The wrist of our robot's arm has its belt drive in an open-sided aluminium box. Close that side, so that rain and grit stay out and a knock against a door frame doesn't reach the cables.

Take the wrist's pitch axis, where it meets the box's open face, as datum, with x forward. The face reaches from x = -55 to 62 and 60 mm to either side, with 30 mm radii at its front corners and 3 mm at the rear. It has M4 threads, 9 mm deep, at x = -46, y = ±51, and at x = 43, y = ±45. Its rear edge is cut away over 76 mm for the cables, up to 42 mm off the middle. There the arm's tube, 100 mm wide with 4 mm corner radii, butts against the box at x = -55, its side flush with the face.

Two cables of 5 mm cross from the rear to the axis and bulge up to 8 mm out of the face. They can't be laid any flatter. The joint gets a bead of sealant. Screw heads mustn't stand proud. 40 a year.

The cables stand 8 mm out of the box, so a flat sheet won't do, and a pressed lid would need a tool for 40 pieces. I mill the cover from 6061-T6 plate in two set-ups and anodise it.

It follows the box's outline and is 11 mm thick. A pocket of 90 × 80 mm, 8.5 mm deep, makes room for the cables with 0.5 mm to spare and leaves a 2.5 mm floor. Round it stays a solid rim, 20 mm wide at the sides and 5 mm at the rear, which lies on the sealant and takes the knocks.

A cover that ended with the box wouldn't keep rain out at the rear: where the box's edge is cut away, 76 mm of the rim would have nothing under them and meet the tube only edge to edge. So the rear edge has a tongue 92 mm wide and 8 mm long, as thick as the rim, which lies on the flat of the tube in the same sealant. The cover therefore goes on after the tube.

The four M4 screws go through the rim. Their counterbores are 6 mm deep, so the 4 mm heads lie well below the surface. On the pitch axis the outside has a round boss, 76 mm across and 4 mm high, with a shallow 56 mm recess.

The part in build123d (millimetres):

```python
"""Head cover."""

from math import acos, sin, tan
from build123d import *

def both(size, about=0):
    return about - size, about + size


def grid(xs, ys):
    return [(x, y) for x in xs for y in ys]


CLEAR = {3: 3.4, 4: 4.5, 5: 5.5, 6: 6.6, 8: 9, 10: 11}
CAP_HEAD = {3: (5.5, 2.5), 4: (7, 3), 5: (8.5, 4), 6: (10, 5), 8: (13, 6), 10: (16, 8)}  # diameter, key
CENTRE = [(0, 0)]
FOREARM = 500
TUBE = (120, 90)
SLIDE_X = (-135, 445)
HEAD_X = (SLIDE_X[1] - FOREARM, 62)
HEAD_COVER_T = 11
HEAD_TONGUE = (8, 92)  # length, width: it lies on the flat of the arm's tube
HEAD_SCREWS = grid([-46], both(51)) + grid([43], both(45))
AXES = {"x": Vector(1, 0, 0), "y": Vector(0, 1, 0), "z": Vector(0, 0, 1)}


def spot(on, point, height):
    a, b = point[:2]
    return Vector({"x": (height, a, b), "y": (a, height, b), "z": (a, b, height)}[on])


def rect(x0, x1, y0, y1, r=0):
    return [(x0, y0, r), (x1, y0, r), (x1, y1, r), (x0, y1, r)]


def symmetric(half):
    """A whole outline from the half that lies above the x axis."""
    return [*half, *[(p[0], -p[1], *p[2:]) for p in reversed(half)]]


def outline(corners, height=0, on="z"):
    """A sketch through corners (a, b) or (a, b, radius)."""
    points, runs = [spot(on, c, height) for c in corners], []
    for k, (corner, here) in enumerate(zip(corners, points)):
        radius = corner[2] if len(corner) > 2 else 0
        if not radius:
            runs.append([here])
            continue
        back, ahead = (points[k - 1] - here).normalized(), (points[(k + 1) % len(points)] - here).normalized()
        half = acos(back.dot(ahead)) / 2
        crown = here + (back + ahead).normalized() * (radius / sin(half) - radius)
        runs.append([here + back * (radius / tan(half)), crown, here + ahead * (radius / tan(half))])
    edges = []
    for run, following in zip(runs, runs[1:] + runs[:1]):
        if len(run) == 3:
            edges.append(Edge.make_three_point_arc(*run))
        if (following[0] - run[-1]).length > 1e-6:
            edges.append(Edge.make_line(run[-1], following[0]))
    return Face(Wire(edges))


def pad(corners, start, end, on="z", mode=Mode.ADD):
    extrude(outline(corners, min(start, end), on), amount=abs(end - start), dir=AXES[on], mode=mode)


def pocket(corners, start, end, on="z"):
    pad(corners, start, end, on, Mode.SUBTRACT)


def cylinders(diameter, start, end, at, on):
    return [Solid.make_cylinder(diameter / 2, abs(end - start), Plane(spot(on, p, min(start, end)), z_dir=AXES[on])) for p in at]


def boss(diameter, start, end, at=CENTRE, on="z"):
    add(cylinders(diameter, start, end, at, on))


def drill(diameter, start, end, at=CENTRE, on="z", frame=Location()):
    add([frame * hole for hole in cylinders(diameter, start, end, at, on)], mode=Mode.SUBTRACT)


def counterbore(size, mouth, floor, end, at=CENTRE, on="z"):
    drill(CLEAR[size], mouth, end, at, on)
    drill(CAP_HEAD[size][0] + 1, mouth, floor, at, on)


def head_outline():
    return symmetric([(HEAD_X[1], TUBE[0] / 2, 30), (HEAD_X[0], TUBE[0] / 2, 3)])


with BuildPart() as cover:
    tongue = [(x, HEAD_TONGUE[1] / 2, 3) for x in (HEAD_X[0], HEAD_X[0] - HEAD_TONGUE[0])]
    pad(symmetric([*head_outline()[:2], *tongue]), 0, HEAD_COVER_T)
    boss(76, HEAD_COVER_T, HEAD_COVER_T + 4)
    drill(56, HEAD_COVER_T + 1, HEAD_COVER_T + 4)
    pocket(rect(-50, 40, *both(40), 20), 0, HEAD_COVER_T - 2.5)
    counterbore(4, HEAD_COVER_T, 5, 0, HEAD_SCREWS)

result = cover.part
```
